Inside a servo motor's optical encoder, one part must hold the light source under a turning glass disc and the reading board above it. z runs from the motor's mounting face; angles run from +X.

- Seat: z 141, pilot bore 36, M3 threads on a 54 circle at 60, 180 and 290°.
- Through the middle turns a hub, 25 across, with a flange of 29 from z 150 up to the disc. The disc, 48 across, has its underside at z 152.
- At 0° and radius 21: a diode with a 3.8 flange, seated at z 144.5, and a lens 6.5 across, seated at z 148.8, 2.6 thick. The beam must cover a 4 × 3 mask. The diode's legs pass outward to radius 28 and up to the board.
- Board: 66 across, underside z 155, 2.4 screw holes on a 58 circle at 90, 210 and 330°, 2.1 locating holes at 30 and 240°.
- Room: 72 across. About 100 °C.
- 10,000 a year.

Diode, lens and board must line up with one another, so one moulding holds all three. PPS with 40 % glass keeps its shape at 100 °C.

It is a cup with a 2 mm floor. A skirt of 35.9 enters the pilot bore by 2 mm, and the uneven screw angles let it go on one way only. The middle is open to 31, which leaves 3 mm round the hub.

Diode and lens share one stepped bore in a single holder, so both are centred by the same mould pin. The 5.6 aperture covers the mask's 5.0 diagonal. The holder ends at z 150.1 and the lens at 151.4, 0.6 below the disc. A slot lets the diode's legs out.

Three posts, 5.6 across, take thread-forming screws. Two 2 mm pegs on ribs place the board, so the screws need not. The posts' feet are cored from below against sink marks.

CAD program (build123d, mm):

```python
"""Encoder base. A cup that is piloted in the bracket: it holds diode and lens under the disc, and the board, on two pegs, above it."""

import math
from build123d import *

LEAD_IN = 0.5
CORE_DRAFT = 3
LONG_DRAFT = 0.5
REAR_BOSS_END = 141
SHOULDER_D = 36
BASE_CIRCLE, BASE_SCREW_ANGLES = 54, (60, 180, 290)  # uneven, so that the encoder base goes on one way only
BOARD_T = 1.6
DISC_T = 1
DISC_Z = 152
TRACK_R = 21
OPTICAL_GAP, MASK, SENSOR = 0.5, (4, 3, 0.5), (7, 5, 1)
BOARD_SCREW_CIRCLE = 58
BOARD_PEG_D = 2
BOARD_PEG_ANGLES = (30, 240)
PEG_RIB = 2.6
BOARD_Z = DISC_Z + DISC_T + OPTICAL_GAP + MASK[2] + SENSOR[2]
BASE_D, BASE_WALL, BASE_BORE, BASE_SKIRT, BASE_POST_D, BASE_PLAY = 66, 2, 31, 2, 5.6, 0.1
LED_FLANGE_D = 3.8
LED_CHIP = 0.8
LED_Z = 144.5
LED_LEG = 0.5
LED_PITCH = 2.54
LENS_D = 6.5
LENS_EDGE = 0.8
LENS_BACK_FOCUS = 3.5
LENS_APERTURE = 5.6
LENS_HOLDER_D = 9
LENS_Z = LED_Z + LED_CHIP + LENS_BACK_FOCUS
THREADS = {3: (2.5, 0.5, 3.4), 4: (3.3, 0.7, 4.5), 5: (4.2, 0.8, 5.5)}


def polar(radius, angle):
    return radius * math.cos(math.radians(angle)), radius * math.sin(math.radians(angle))


def circle_of(diameter, count, start):
    return [polar(diameter / 2, start + 360 / count * k) for k in range(count)]


def lean(depth, angle):
    """How far a wall of that depth leans at that draft."""
    return depth * math.tan(math.radians(angle))


def level(z):
    return Plane.XY.offset(z)


BASE_SCREWS = [polar(BASE_CIRCLE / 2, angle) for angle in BASE_SCREW_ANGLES]
BOARD_SCREWS = circle_of(BOARD_SCREW_CIRCLE, 3, 90)
BOARD_PEGS = [polar(BOARD_SCREW_CIRCLE / 2, angle) for angle in BOARD_PEG_ANGLES]


def turned(*outline):
    """A body of revolution about Z, from (diameter, z) points."""
    with BuildPart() as body:
        with BuildSketch(Plane.XZ):
            Polygon(*[(d / 2, z) for d, z in outline], align=None)
        revolve(axis=Axis.Z)
    return body.part


BASE_FLOOR = REAR_BOSS_END + BASE_WALL
LED_FOOT = LED_Z - 1.1


def base_hollows():
    """They core out the feet of the board's posts."""
    with BuildPart() as hollows:
        with BuildSketch(level(REAR_BOSS_END)):
            with Locations(BOARD_SCREWS):
                Circle(BASE_POST_D / 2 - 1.2)
        extrude(amount=2 * BASE_WALL + 0.5, taper=CORE_DRAFT)
    return hollows.part


high, skirt, holder_top = BOARD_Z - BASE_FLOOR, SHOULDER_D - BASE_PLAY, LENS_Z + LENS_EDGE + LEAD_IN
lens, diode, peg_top = LENS_D + BASE_PLAY, LED_FLANGE_D + BASE_PLAY, BOARD_Z + BOARD_T + LEAD_IN
with BuildPart() as base:
    add(turned((BASE_BORE, REAR_BOSS_END - BASE_SKIRT), (skirt - 0.8, REAR_BOSS_END - BASE_SKIRT), (skirt, REAR_BOSS_END - BASE_SKIRT + 0.4),
               (skirt, REAR_BOSS_END), (BASE_D, REAR_BOSS_END), (BASE_D - 2 * lean(BOARD_Z - REAR_BOSS_END, 1), BOARD_Z),
               (BASE_D - 2 * BASE_WALL + 2 * lean(high, 1), BOARD_Z), (BASE_D - 2 * BASE_WALL, BASE_FLOOR + 0.6),
               (BASE_D - 2 * BASE_WALL - 1.2, BASE_FLOOR), (BASE_BORE + 0.2, BASE_FLOOR)))
    with BuildSketch(level(BASE_FLOOR)):
        with Locations(BOARD_SCREWS):
            Circle(BASE_POST_D / 2)
        with Locations(*[Rot(0, 0, angle) * Pos((BOARD_SCREW_CIRCLE + BASE_WALL) / 2, 0) for angle in BOARD_PEG_ANGLES]):
            SlotCenterToCenter(BASE_WALL, PEG_RIB)
    extrude(amount=high, taper=1)
    with Locations(BOARD_PEGS):
        add(turned((0, BOARD_Z), (BOARD_PEG_D, BOARD_Z), (BOARD_PEG_D, peg_top - LEAD_IN), (BOARD_PEG_D - 0.6, peg_top), (0, peg_top)))
    with BuildSketch(level(BASE_FLOOR)):
        with Locations((TRACK_R, 0)):
            Circle(LENS_HOLDER_D / 2)
    extrude(amount=holder_top - BASE_FLOOR, taper=1)
    with BuildSketch(level(BOARD_Z)):
        with Locations(BOARD_SCREWS):
            Circle(0.95)
    extrude(amount=-7.5, taper=LONG_DRAFT, mode=Mode.SUBTRACT)
    with Locations((TRACK_R, 0)):
        add(turned((0, LED_Z), (diode, LED_Z), (diode, LED_Z + 1), (LENS_APERTURE, LENS_Z - 1), (LENS_APERTURE, LENS_Z), (lens, LENS_Z),
                   (lens, LENS_Z + LENS_EDGE), (lens + 0.4, holder_top), (0, holder_top)), mode=Mode.SUBTRACT)
    with BuildSketch(level(holder_top)):  # the way for the diode's legs
        with Locations((TRACK_R - 0.6, 0)):
            Rectangle(LENS_D, LED_PITCH + LED_LEG + 0.5, align=(Align.MIN, Align.CENTER))
    extrude(amount=LED_FOOT - LED_LEG - holder_top, taper=1, mode=Mode.SUBTRACT)
    with BuildSketch(level(BASE_FLOOR)):
        with Locations(BASE_SCREWS):
            Circle(THREADS[3][2] / 2)
    extrude(amount=-BASE_WALL, taper=1, mode=Mode.SUBTRACT)
    add(base_hollows(), mode=Mode.SUBTRACT)

result = base.part
```
